In a three-jaw gripper, one piece turns the piston's stroke into jaw motion. Heights are from the mounting face with the jaws closed, mm.

- Motion: 19.07 upward opens each jaw by 16, at 90, 210 and 330°. Downward closes them, with up to 11,450 N in all.
- Jaws: each has a T-slot leaning 40° from the axis. Its pulling face is at R24 at height 88.5. The slot is 7.08 thick and 21.6 wide behind a mouth 12.2 wide; the lips are 9.7 thick, with roots of 0.8 radius.
- Guide: a bush of Ø32 bore and an O-ring for a Ø32 shaft, between heights 53 and 69.
- Piston: its seat is at 29. An M12 screw enters 20 mm from below; a 3 mm pin at R12, 0°, stands up 4 mm.
- Room: a floor at 71, a plate at 108, and pockets 23 wide reaching R49.

The ramps slide under full grip at every cycle, so the piece is 16MnCr5: turned, milled, case-hardened, then ground on stem and ramps.

Three arms, 21 wide, stand between 71.5 and 88.5. That leaves 0.5 over the floor when closed and 0.4 under the plate when open. A sloping groove in each side of an arm leaves a hook 7 thick on a web 10 wide. The hook's inner face pulls the jaw shut, and its outer face pushes it open.

Tension runs from web to hook round a 1 mm root radius. The hook's edges are chamfered 0.7 so that they do not ride on the roots of the jaw's lips. This leaves 3.7 of bearing width a side.

The stem is Ø31.94, with a tapered end that enters the seal without cutting it and a 0.8 radius under the arms. Its M12 thread is 24 deep, for 20 of screw. The pin's socket is 3.2, so the pin sets only the angle.

The model, in FreeCAD:

```python
"""Wedge."""

import FreeCAD as App
import Part
from FreeCAD import Vector
from math import cos, radians, sin, tan

JAW_ANGLES = (90, 210, 330)
RIM_CHAMFER = 1
EDGE = 0.5
M12 = (12, 1.75, 10.2)
RAMP = 40  # from the axis
WEDGE_Z, WEDGE_TOP, WEDGE_REACH = 71.5, 88.5, 42
HOOK_R, HOOK_T, HOOK_W, WEB_W = 24, 7, 21, 10  # the pulling face meets the wedge's top at HOOK_R
HOOK_GROOVE, ARM_FILLET, ROOT_FILLET = 10, 7, 1
HOOK_CHAMFER = 0.7  # keeps the hook's edges off the roots of the lips
STEM_D = 32
STEM_Z = 29
STEM_PLAY = 0.06
STEM_TAP = (M12, 24, 30)
STEM_FILLET = 0.8  # under the arms; the gaps between them are cut down through it
STEM_TOP = WEDGE_Z - STEM_FILLET
LEAD_IN = (0.6, 1.5)  # across and along, where a seal passes
KEY_R = 12
KEY_SOCKET = (3.2, 5)
ORIGIN, UP = Vector(0, 0, 0), Vector(0, 0, 1)


def polar(r, angle, across=0):
    a = radians(angle)
    return r * cos(a) - across * sin(a), r * sin(a) + across * cos(a)


def ring(shape, angles):
    """Copies of a shape, turned about the axis."""
    return [shape.rotated(ORIGIN, UP, a) for a in angles]


def blind(d, depth, place):
    return Part.makeCylinder(d / 2, depth, place)


def sink(d, edge, place):
    return Part.makeCone(d / 2 + edge, d / 2, edge, place)


def tapped(thread, depth, drilled, place):
    return [blind(thread[0], depth, place), blind(thread[2], drilled, place)]


def ramp_r(offset, z):
    """Radius, at a height, of the ramp that lies so far outside the hook's pulling face."""
    return HOOK_R + offset / cos(radians(RAMP)) + (WEDGE_TOP - z) * tan(radians(RAMP))


def ramp_band(inner, outer, bottom, top):
    return [(ramp_r(offset, z), z) for offset, z in ((inner, bottom), (outer, bottom), (outer, top), (inner, top))]


stem = (STEM_D - STEM_PLAY) / 2

# the star of arms, with rounded inner corners
half = HOOK_W / 2
root = (half + ARM_FILLET) / tan(radians(60))  # where an arm's side runs into the fillet
valley = (half + ARM_FILLET) / sin(radians(60)) - ARM_FILLET
star = []
for a in JAW_ANGLES:
    outline = [
        (root, -half),
        (WEDGE_REACH - RIM_CHAMFER, -half),
        (WEDGE_REACH, -half + RIM_CHAMFER),  # lead-in for the hooks
        (WEDGE_REACH, half - RIM_CHAMFER),
        (WEDGE_REACH - RIM_CHAMFER, half),
        (root, half),
    ]
    points = [Vector(*polar(r, a, across), STEM_TOP) for r, across in outline]
    star += [Part.LineSegment(p, q).toShape() for p, q in zip(points, points[1:])]
    middle = Vector(*polar(valley, a + 60), STEM_TOP)
    following = Vector(*polar(root, a + 120, -half), STEM_TOP)
    star.append(Part.Arc(points[-1], middle, following).toShape())
wedge = Part.Face(Part.Wire(star)).extrude(Vector(0, 0, WEDGE_TOP - STEM_TOP))

# the arms' underside, rounded into the stem
start = Vector(stem, 0, STEM_TOP)
bend = Vector(stem + STEM_FILLET * (1 - cos(radians(45))), 0, STEM_TOP + STEM_FILLET * sin(radians(45)))
end = Vector(stem + STEM_FILLET, 0, WEDGE_Z)
rest = Part.makePolygon([
    end,
    Vector(stem + WEDGE_REACH, 0, WEDGE_Z),
    Vector(stem + WEDGE_REACH, 0, WEDGE_Z - HOOK_T),
    Vector(stem, 0, WEDGE_Z - HOOK_T),
    start,
])
underside = Part.Face(Part.Wire([Part.Arc(start, bend, end).toShape()] + rest.Edges))
wedge = wedge.cut(underside.revolve(ORIGIN, UP, 360))

# the outer ramps push the jaws open; the grooves behind them pull the jaws shut
band = [Vector(r, -HOOK_W, z) for r, z in ramp_band(HOOK_T, WEDGE_REACH, WEDGE_Z, WEDGE_TOP)]
ramp = Part.Face(Part.makePolygon(band + band[:1])).extrude(Vector(0, 2 * HOOK_W, 0))
for cutter in ring(ramp, JAW_ANGLES):
    wedge = wedge.cut(cutter)
for y in (WEB_W / 2, -WEB_W / 2 - HOOK_W / 2):
    groove = Part.makeBox(HOOK_GROOVE, HOOK_W / 2, WEDGE_REACH, Vector(-HOOK_GROOVE, y, HOOK_GROOVE - WEDGE_REACH))
    groove = groove.makeFillet(ROOT_FILLET, [e for e in groove.Edges if e.BoundBox.ZLength > WEDGE_REACH / 2])
    groove.Placement = App.Placement(Vector(HOOK_R, 0, WEDGE_TOP), App.Rotation(Vector(0, 1, 0), -RAMP))
    for cutter in ring(groove, JAW_ANGLES):
        wedge = wedge.cut(cutter)
wedge = wedge.removeSplitter()
middle = (WEDGE_Z + WEDGE_TOP) / 2
hook_edges = [Vector(*polar(ramp_r(0, middle), a, way * HOOK_W / 2), middle) for a in JAW_ANGLES for way in (-1, 1)]
wedge = wedge.makeChamfer(
    HOOK_CHAMFER,
    [min(wedge.Edges, key=lambda e: e.CenterOfMass.distanceToPoint(point)) for point in hook_edges],
)

lead_in = Part.makeCone(stem - LEAD_IN[0], stem, LEAD_IN[1], Vector(0, 0, STEM_Z))
shaft = Part.makeCylinder(stem, STEM_TOP - STEM_Z - LEAD_IN[1], Vector(0, 0, STEM_Z + LEAD_IN[1]))
wedge = wedge.fuse(shaft.fuse(lead_in)).removeSplitter()
key = Vector(KEY_R, 0, STEM_Z)
holes = tapped(*STEM_TAP, Vector(0, 0, STEM_Z)) + [blind(*KEY_SOCKET, key), sink(KEY_SOCKET[0], EDGE, key)]
for hole in holes:
    wedge = wedge.cut(hole)

result = wedge
Part.show(result)
```
